A robot arm's hollow cast base takes its power and signals through two rectangular connectors at the back. This part closes the opening there and carries both sockets.

Sizes in mm from the middle of the base's rear face, x across and y up:
- The face is at least 212 wide and 146 high. Its opening is 166 × 108, centred.
- The base has six tapped M5 holes, at x = −95, 0 and 95, y = ±63.
- Power socket at x = −48: opening 35 wide × 86 high, four M4 screws on 32 × 103.
- Signal socket at x = 48: opening 35 × 65, four M4 screws on 32 × 83.
- The sockets are fitted on a bench. Later they must come off from outside, with no access behind.
- Indoor use; visible from behind.
- 1,500 a year.

Everything here lies in one plane, so a flat plate of S235 will do. A laser cuts the outline, both socket openings and the six 5.5 mm holes in one setting, with no tool to pay for.

Nobody can hold a nut behind the plate once it is on the base, so the eight M4 holes are tapped in the plate itself. That sets the thickness: 4 mm gives 4 / 0.7 = 5.7 turns of thread.

The outline is 210 × 140 mm. It stays inside the base's face and overlaps the opening by 22 mm at the sides and 16 mm above and below. The M5 holes keep 4.2 mm of metal to the nearest edge. Between the two openings a web of 61 mm remains, which keeps the plate stiff when a plug is pushed in. The corners are rounded, 6 mm outside and 3 mm in the openings. After the laser, only the M4 holes are drilled and tapped, and the plate is painted.

The part in build123d (millimetres):

```python
"""Plug plate."""

import math
from collections import namedtuple
from build123d import *

PITCH = {3: 0.5, 4: 0.7, 5: 0.8, 6: 1, 8: 1.25, 10: 1.5, 12: 1.75, 16: 2}
TAP_DRILL = {3: 2.5, 4: 3.3, 5: 4.2, 6: 5, 8: 6.8, 10: 8.5, 12: 10.2, 16: 14}
CLEARANCE = {3: 3.4, 4: 4.5, 5: 5.5, 6: 6.6, 8: 9, 10: 11, 12: 13.5, 16: 18}
POINT = 140  # drill point
Holes = namedtuple("Holes", "at d depth through tap thread sink ream pitch cone", defaults=(False, 0, 0, None, False, 0, 0))


def spots(plane, points):
    return [Plane(plane.from_local_coords(p), x_dir=plane.x_dir, z_dir=plane.z_dir) for p in points]


def corners_of(plane, length, width):
    return spots(plane, [(u * length / 2, v * width / 2) for u, v in ((1, 1), (-1, 1), (-1, -1), (1, -1))])


def tapped(at, size, thread, through=False):
    return Holes(at, TAP_DRILL[size], thread + (0 if through else 3 * PITCH[size]), through, size, thread)


def spun(points):
    """The solid of a half section (r, z) about z; a third number rounds that corner."""
    with BuildPart() as solid:
        with BuildSketch(Plane.XZ) as section:
            Polygon(*[p[:2] for p in points], align=None)
            for r, z, radius in (p for p in points if len(p) > 2):
                fillet(section.vertices().sort_by_distance((r, z, 0))[0], radius)
        revolve(axis=Axis.Z)
    return solid.part


def drill(*patterns):
    """Cuts patterns of holes in the part that is being built; threads are plain, at their major diameter."""
    for h in patterns:
        r, mouth = h.d / 2, (h.tap or h.d) / 2
        end = h.depth + (0.5 if h.through else 0)
        wall = [(0, -end - (0 if h.through else r / math.tan(math.radians(POINT / 2)))), (r, -end)]
        if h.tap:
            wall = [wall[0], (mouth, -end)] if h.through else [*wall, (r, -h.thread), (mouth, -h.thread)]
        top = [(mouth, 0), (h.sink[0] / 2, 0), (h.sink[0] / 2, h.sink[1]), (0, h.sink[1])] if h.sink else [(mouth, 0.5), (0, 0.5)]
        if h.cone:
            top = [(r, r - h.cone / 2), (h.cone / 2 + 0.5, 0.5), (0, 0.5)]
        tool = spun(wall + top)
        add([p * tool for p in h.at], mode=Mode.SUBTRACT)


PLUG_PLATE_SPOTS = [(u, v) for u in (-95, 0, 95) for v in (-63, 63)]
Socket = namedtuple("Socket", "y cut holes cables")
POWER_SOCKET, SIGNAL_SOCKET = SOCKETS = Socket(-48, (35, 86), (32, 103), (16, 13, 13)), Socket(48, (35, 65), (32, 83), (6.5, 6.5, 10))
PLUG_PLATE, PLUG_PLATE_T = (210, 140), 4
PLUG_PLATE_THREADS = tapped([p for s in SOCKETS for p in corners_of(Plane((s.y, 0, PLUG_PLATE_T)), *s.holes)], 4, PLUG_PLATE_T, True)


def plug_plate_flat():
    with BuildSketch() as flat:
        RectangleRounded(*PLUG_PLATE, 6)
        for socket in SOCKETS:
            with Locations((socket.y, 0)):
                RectangleRounded(*socket.cut, 3, mode=Mode.SUBTRACT)
        with Locations(*PLUG_PLATE_SPOTS):
            Circle(CLEARANCE[5] / 2, mode=Mode.SUBTRACT)
    return flat.sketch


with BuildPart() as plate:
    extrude(plug_plate_flat(), PLUG_PLATE_T)
    drill(PLUG_PLATE_THREADS)

result = plate.part
```
